A delivery robot's 5 kg battery lies flat on a plate between two fixed stops. Something soft has to fill the gap at each end, so that the battery neither rattles nor strikes metal.

- The stop's face is flat, 56 mm wide and 30 mm high, measured from the plate.
- The battery's flat end stands 4 mm from that face and covers all of it.
- In a hard stop the battery may push with its own weight, 49 N.
- For service the front stop is unscrewed, and the battery is taken out forward and put back; the part must stay on its stop meanwhile.
- Dry indoor space, closed by covers.
- 6,000 a year, two per robot.

The gap is 4 mm and must stay filled while the battery moves a little, so I choose 6 mm foam and let the stop squeeze it by 2 mm, a third of its thickness.

The pad is 50 × 24 mm. That leaves 3 mm of the stop's face free on every side, so the foam can spread and need not be placed exactly. A hard stop adds 49 N / 1,200 mm² = 0.04 MPa; the foam's grade must take this without bottoming out, which a sample will show.

Self-adhesive sheet holds the pad on its stop when the battery slides out. A steel-rule die cuts the outline in one stroke, and 3 mm corners are less likely to peel than sharp ones.

The model, in build123d:

```python
"""Battery pad, drawn lying flat: z = 0 is the face glued to the stop, y points up, and the origin lies 15 mm above the plate."""

from build123d import *

ANGLE = 30
FOAM_T = 6
BATTERY_STOP_L = 56


def holes(points, diameter):
    """Round holes in the sketch being drawn."""
    with Locations(*points):
        Circle(diameter / 2, mode=Mode.SUBTRACT)


def flat_piece(width, length, corner, thickness, *patterns):
    """A rounded rectangle of sheet; each pattern is a list of hole centres and their diameter."""
    with BuildPart() as piece:
        with BuildSketch():
            RectangleRounded(width, length, corner)
            for points, diameter in patterns:
                holes(points, diameter)
        extrude(amount=thickness)
    return piece.part


result = flat_piece(BATTERY_STOP_L - FOAM_T, ANGLE - FOAM_T, 3, FOAM_T)
```
